The open rim of an aircraft's pod, a soft plastic shell 1.5 mm thick, needs an inner edge member on each side, 120 a year in all, that holds its shape and gives the hatch above it a lip to close on. Measured from the nose, the shell's outside half width at the rim is 68 mm at 70, 100 at 160, 121 at 280, 128 from 430 to 760 and 121 at 950; notched bulkheads stand at 82, 465 and 750, and the hatch ends at 740. At 680 a screw lug, 20 mm long and 7 mm thick, must sit against the shell's inside, and the loads are hand pressure and the pull of one M3 screw.

A straight strip bent into this curve would strain the soft shell for good, outward at the strip's ends and inward between them. I cut the curve itself by laser from 9 mm birch plywood, so the part holds the rim and isn't held by it.

It is 14 mm wide, measured across the pod, and runs from 83 to 900 mm behind the nose. Square to the curve that leaves 12.8 mm at the slanting front end, enough for these loads. It starts in the first bulkhead and goes on past the hatch's end, so the rim has no sudden soft spot there. Of its 9 mm, 6 lie below the rim for the bond and 3 stand above it as the hatch's lip.

The lug takes a notch 7 mm deep and 20.5 mm long in the outer edge. A bulge of 7 mm on the inner edge, half an ellipse 120 mm long, keeps the full 14 mm of wood behind it. It meets the edge in a sharp corner at each end, which loads as light as these allow. The outline is flat and has no handed feature, so the same piece turned over fits the other side.

CAD program (build123d, mm):

```python
"""Longeron. Bonded inside the shell's rim, from the nose bulkhead to under the wing; its upper edge is the lip that the hatch closes on.
The right one is the same piece turned over.
Drawn as the left one: x from the pod's middle, y aft from the nose, z from the middle of the plywood, which lies 1.5 below the rim."""

import math
from build123d import *

SKIN_BOND = 0.14
PLAY = 0.25
HEAVY_PLY = 9
POD_DRAFT = 0.04  # share of the width that the shell loses toward its bottom
POD_WALL = 1.5
POD_ROWS = [
    (0, 0, 0, 0, 0, 2, 2.2),
    (20, 37, 42, -48, 0, 2, 2.2),
    (70, 68, 85, -85, 0, 2, 2.3),
    (160, 100, 125, -114, 0, 2, 2.4),
    (280, 121, 144, -130, 0, 2.1, 2.6),
    (430, 128, 136, -140, 0, 2.1, 2.9),
    (600, 128, 112, -147, 0, 2.2, 3.3),
    (760, 128, 84, -154, 0, 2.2, 3.8),
    (950, 121, 73, -165, 0, 1.8, 4),
    (1150, 102, 42, -184, 0, 1.6, 3.4),
    (1230, 83, 14, -188, -25, 1.7, 2.8),
    (1320, 42, -19, -156, -64, 2, 2.2),
]
LONGERON, LONGERON_SPAN, HATCH_LIP = 14, (83, 900), 3  # width; from and to, measured from the nose; it stands so far above the rim
HATCH_LUG_AT = 680
HATCH_LUG = (20, 7)


def blend(rows, at, key=lambda v: v):
    """The row at this value of the first column, on curves that pass through all rows and never overshoot them."""
    keys, at = [key(row[0]) for row in rows], key(at)
    rates = [[(v - u) / (k1 - k0) for u, v in zip(a[1:], b[1:])] for a, b, k0, k1 in zip(rows, rows[1:], keys, keys[1:])]
    slopes = [rates[0], *([2 * p * q / (p + q) if p * q > 0 else 0 for p, q in zip(a, b)] for a, b in zip(rates, rates[1:])), rates[-1]]
    k = min(max(sum(at >= v for v in keys) - 1, 0), len(rows) - 2)
    h = keys[k + 1] - keys[k]
    t = (at - keys[k]) / h
    return [(1 + 2 * t) * (1 - t) ** 2 * a + t * (1 - t) ** 2 * h * p + t * t * (3 - 2 * t) * b + t * t * (t - 1) * h * q
            for a, b, p, q in zip(rows[k][1:], rows[k + 1][1:], slopes[k], slopes[k + 1])]


def steps(first, last, count):
    return [first + (last - first) * k / count for k in range(count + 1)]


def curve(points):
    """A spline through these points, with evenly spaced parameters."""
    return Edge.make_spline([Vector(p) for p in points], parameters=list(range(len(points))))


def closed(*runs):
    """A closed wire of splines through these runs of points, with straight lines over the gaps between them."""
    edges = []
    for run, after in zip(runs, (*runs[1:], runs[0])):
        if len(run) > 1:
            edges.append(curve(run))
        if (Vector(run[-1]) - Vector(after[0])).length > 1e-6:
            edges.append(Edge.make_line(run[-1], after[0]))
    return Wire(edges)


def pod_point(d, angle, inset=0.0):
    """A point of the pod, d from the nose and this far round from the left seam (degrees, positive upward)."""
    def outside(d, angle):
        half, top, bottom, mid, above, below = blend(POD_ROWS, d, math.sqrt)
        c, s = math.cos(math.radians(angle)), math.sin(math.radians(angle))
        high, n = (top - mid, above) if s > 0 else (mid - bottom, below)
        r = (abs(c) ** n + abs(s) ** n) ** (-1 / n)
        return Vector(half * r * c * (1 + POD_DRAFT * r * min(s, 0)), 0, mid + high * r * s)

    here = outside(d, angle)
    if not inset:
        return here + Vector(0, d, 0)
    along = (outside(d, angle + 0.001) - outside(d, angle - 0.001)).normalized()
    out = Vector(along.Z, 0, -along.X)
    slope, back = (outside(d + 0.01, angle) - here).dot(out) / 0.01, inset * math.exp(-d / 40)
    return here + out * (slope * back - inset * math.hypot(1, slope)) + Vector(0, d + back, 0)


def rim_width(d):
    """Half the pod's inside width at the longeron's underside, d from the nose, less the bond line."""
    bottom = blend(POD_ROWS, d, math.sqrt)[2]
    return pod_point(d, math.degrees((HEAVY_PLY - HATCH_LIP) / bottom), POD_WALL + SKIN_BOND).X


stations = steps(*LONGERON_SPAN, 24)
with BuildPart() as part:
    with BuildSketch():
        add(Face(closed([(rim_width(d), d) for d in stations], [(rim_width(d) - LONGERON, d) for d in stations[::-1]])))
        with Locations((rim_width(HATCH_LUG_AT) - LONGERON, HATCH_LUG_AT)):
            Ellipse(HATCH_LUG[1], 3 * HATCH_LUG[0])
        with Locations((rim_width(HATCH_LUG_AT), HATCH_LUG_AT)):
            Rectangle(2 * HATCH_LUG[1], HATCH_LUG[0] + 2 * PLAY, mode=Mode.SUBTRACT)
    extrude(amount=HEAVY_PLY / 2, both=True)

result = part.part
```
